A survey drone draws cooling air in at the belly and lets it out through its top hatch. This part covers the outlet. 150 a year.

Datum: the centre of the opening, on the hatch's outer surface; x forward, y left.
- The opening is 71.5 mm along x and 52 mm along y.
- The hatch is nearly flat here, falling by up to about 2 mm toward the corners. Take the exact surface from the hatch.
- Four 2.2 mm tapping screws at x ±44.25, y ±27 pass through the part and the hatch into a drip tray below.
- Air flows over it from the front at 24 m/s and should help to draw the cooling air out.
- Free passage of at least 1,500 mm².
- No more than 8 mm above the hatch.
- Sun, rain and frost. The tray catches rain, so the part need not be watertight.

The outlet needs a large passage under a low cover, so I use six crosswise louvres in a flat frame. Each louvre is 7 mm wide at a 14.5 mm pitch. The five gaps are 7.5 mm wide in the frame, but only 6.5 mm at their narrowest, between the foot of one louvre's slope and the lip of the louvre ahead. They give 5 x 6.5 x 48 = 1,560 mm², just over the 1,500 mm² needed.

The front of each louvre slopes back, and a 1.5 mm lip overhangs aft, so the airstream passes over the gap and pulls air out of it. The louvres rise 4 mm above the frame and have rounded ends.

The frame is 94.5 x 60 mm, which puts the screws in its 6 mm rim, through 2.6 mm holes. Its underside is cut to the hatch's surface with 0.05 mm to spare, so the screws don't bend it.

ASA stands sun and weather. Printing suits a curved underside and overhanging lips at this number; the underside needs support, while the lips slope at 45 degrees and don't.

The model, in CadQuery:

```python
"""Grille. Round-ended louvres in a screwed frame; they lean aft, so that the airstream draws the cooling air out.

The origin is the drone's, with x forward, y left and z up; the brief's datum lies at x = 40, y = 0, z = 31.1.
"""

import math
import cadquery as cq

HALF_SPAN = 1500
STATIONS = (0.15, 0.45, 0.8)
WING_ROWS = [
    (0, 612, -98, -306, -36, 69, 94, 66, 74, 116, 89),
    (32, 594, -100, -301, -35, 72, 95, 64, 70, 114, 87),
    (62, 549, -93, -271, -28, 68, 89, 55, 67, 112, 82),
    (86, 487, -80, -250, -24, 63, 81, 45, 68, 103, 68),
    (106, 420, -65, -234, -23, 60, 73, 36, 62, 77, 47),
    (126, 353, -46, -219, -24, 55, 64, 30, 44, 44, 27),
    (152, 285, -25, -201, -25, 47, 52, 25, 33, 26, 15),
    (190, 237, -10, -184, -25, 39, 43, 23, 26, 18, 9),
    (250, 214, -6, -176, -24, 36, 41, 22, 22, 17, 7),
    (350, 207, -5, -178, -21, 34, 41, 22, 19, 17, 6),
    (502, 194, -2, -182, -15, 32, 42, 22, 18, 16, 5),
    (700, 166, 0, -193, -9, 27, 36, 17, 14, 12, 3),
    (900, 133, 6, -198, 3, 23, 30, 14, 11, 8, 2),
    (1100, 88, 15, -202, 15, 19, 24, 12, 8, 6, 2),
    (1280, 23, 26, -206, 26, 15, 19, 10, 6, 4, 2),
    (1390, -42, 34, -211, 33, 11, 14, 7, 5, 4, 2),
    (1450, -106, 37, -218, 37, 7, 9, 5, 4, 3, 2),
    (1482, -178, 48, -239, 48, 4, 5, 3, 3, 3, 2),
    (HALF_SPAN, -233, 64, -258, 64, 2, 2, 1, 2, 2, 1),
]
SKIN, EDGE, LAND = 1.25, 2, 3.5  # wall, trailing edge, and the bonded seam at the leading edge
SKIN_DRAFT = 0.06
NACELLE_R = 31
NACELLE_FADE = 14
GRILLE_X, GRILLE_WIDTH, GRILLE_TOP, GRILLE_RAIL, LOUVRES, LOUVRE_PITCH, LOUVRE = 40, 60, 36, 32, 6, 14.5, 7
GRILLE_LENGTH = (LOUVRES - 1) * LOUVRE_PITCH + LOUVRE
GRILLE_FRAME, GRILLE_RIM = (GRILLE_LENGTH + 15, GRILLE_WIDTH), 6


def halve(holds, low, high):
    """Where, between low and high, a condition stops holding."""
    for _ in range(26):
        middle = (low + high) / 2
        low, high = (middle, high) if holds(middle) else (low, middle)
    return middle


def steered(u):
    """The wing's section at row number u: the rows steer it as the points of a B-spline do, which keeps the skin fair."""
    rows = [(-WING_ROWS[1][0], *WING_ROWS[1][1:]), *WING_ROWS, [2 * a - b for a, b in zip(WING_ROWS[-1], WING_ROWS[-2])]]
    k = min(max(int(u), 0), len(rows) - 4)
    t = u - k
    weights = ((1 - t) ** 3, 3 * t**3 - 6 * t * t + 4, 3 * t * (1 + t - t * t) + 1, t**3)
    return [sum(w * v for w, v in zip(weights, column)) / 6 for column in zip(*rows[k : k + 4])]


def row_at(y):
    return steered(halve(lambda u: steered(u)[0] < abs(y), -0.5, len(WING_ROWS) - 0.5))[1:]


def skin_point(y, t):
    """The outside at y: t runs from -1, the trailing edge below, over 0, the leading edge, to 1 above."""
    x0, z0, x1, z1, *heights = row_at(y)
    s, form = 1 - math.cos(t * math.pi / 2), lambda s: math.sqrt(s) * (1 - s)
    full = sum(h / form(a) * math.prod((s - b) / (a - b) for b in STATIONS if b != a) for a, h in zip(STATIONS, heights[:3] if t > 0 else heights[3:]))
    nacelle = NACELLE_R * math.exp(-abs(y / (NACELLE_R + 3)) ** 2.6) * s**NACELLE_FADE
    return x0 + (x1 - x0) * s, z0 + (z1 - z0) * s + math.copysign(full * form(s) + EDGE / 2 * s + nacelle, t)


def under_skin(y, t, depth):
    """The point of the section at y that lies so deep under the outside."""
    x, z = skin_point(y, t)
    (xa, za), (xb, zb) = skin_point(y, t - 0.002), skin_point(y, t + 0.002)
    run = math.hypot(xb - xa, zb - za)
    nx, nz = (za - zb) / run, (xb - xa) / run
    (xa, za), (xb, zb) = skin_point(abs(y), t), skin_point(abs(y) + 0.1, t)
    depth *= math.hypot(1, ((xb - xa) * nx + (zb - za) * nz) / 0.1)
    return x + nx * depth, z + nz * depth


def room_ends(y):
    """The values of t between which the skin is one wall thick; outside them lie its two seams."""
    x0, _, x1, *_ = row_at(y)
    land = LAND * math.hypot(1, (row_at(abs(y) + 0.1)[0] - x0) / 0.1)
    start = halve(lambda t: under_skin(y, t, SKIN)[0] > x0 - land, 0.01, 0.5)
    return start, math.acos(min(2 * LAND / (x0 - x1), 0.2)) * 2 / math.pi


def section(y, curve, corners):
    """A curve at y, closed by straight lines over the corners."""
    points = [cq.Vector(x, y, z) for x, z in curve]
    ends = [points[-1], *(cq.Vector(x, y, z) for x, z in corners), points[0]]
    spline = cq.Edge.makeSpline(points, parameters=list(range(len(points))))
    return cq.Wire.assembleEdges([spline, *(cq.Edge.makeLine(a, b) for a, b in zip(ends, ends[1:]))])


def room_section(y, depth):
    start, end = room_ends(y)
    curve = [under_skin(y, start + (end - start) * k / 18, depth) for k in range(19)]
    return section(y, curve, [(x + way * SKIN_DRAFT * 50, z - 50) for way, (x, z) in ((-1, curve[-1]), (1, curve[0]))])


def stations(y0, y1):
    u0, u1 = (math.copysign(halve(lambda u: steered(u)[0] < abs(y), 0, len(WING_ROWS)), y) for y in (y0, y1))
    steps = max(round((u1 - u0) * 3), 4)
    return [y0, *(round(math.copysign(steered(abs(u))[0], u), 3) for u in (u0 + (u1 - u0) * k / steps for k in range(1, steps))), y1]


def hatch_room(depth):
    """All that lies deeper than depth under the upper skin."""
    return cq.Solid.makeLoft([room_section(y, depth) for y in stations(-100, 100)])


rise = GRILLE_TOP - GRILLE_RAIL
louvre = (
    cq.Workplane("XZ", origin=(GRILLE_X - GRILLE_LENGTH / 2, GRILLE_WIDTH / 2, GRILLE_RAIL))
    .polyline([(0, -9), (LOUVRE, -9), (LOUVRE, 0), (LOUVRE / 2, rise), (-1.5, rise), (-1.5, rise - 1.5), (0, 1)])
    .close()
    .extrude(GRILLE_WIDTH)
)
louvres = louvre
for k in range(1, LOUVRES):
    louvres = louvres.union(louvre.translate((k * LOUVRE_PITCH, 0, 0)))

round_ends = (
    cq.Workplane("YZ", origin=(GRILLE_X, 0, GRILLE_TOP - 20))
    .rect(GRILLE_WIDTH - 1, 40)
    .extrude(GRILLE_LENGTH, both=True)
    .edges("|X")
    .fillet(9)
)

rail = cq.Workplane("XY", origin=(GRILLE_X, 0, GRILLE_RAIL))
opening = rail.rect((LOUVRES - 1) * LOUVRE_PITCH, GRILLE_WIDTH - 2 * GRILLE_RIM).extrude(-9)
screws = (
    rail.rect(GRILLE_FRAME[0] - GRILLE_RIM, GRILLE_FRAME[1] - GRILLE_RIM, forConstruction=True)
    .vertices()
    .circle(2.6 / 2)
    .extrude(-9)
)
frame = rail.rect(*GRILLE_FRAME).extrude(-9).edges("|Z").fillet(GRILLE_RIM / 2).cut(opening).cut(screws)

grille = louvres.intersect(round_ends).union(frame).cut(cq.Workplane(obj=hatch_room(-0.05)))

result = grille
```
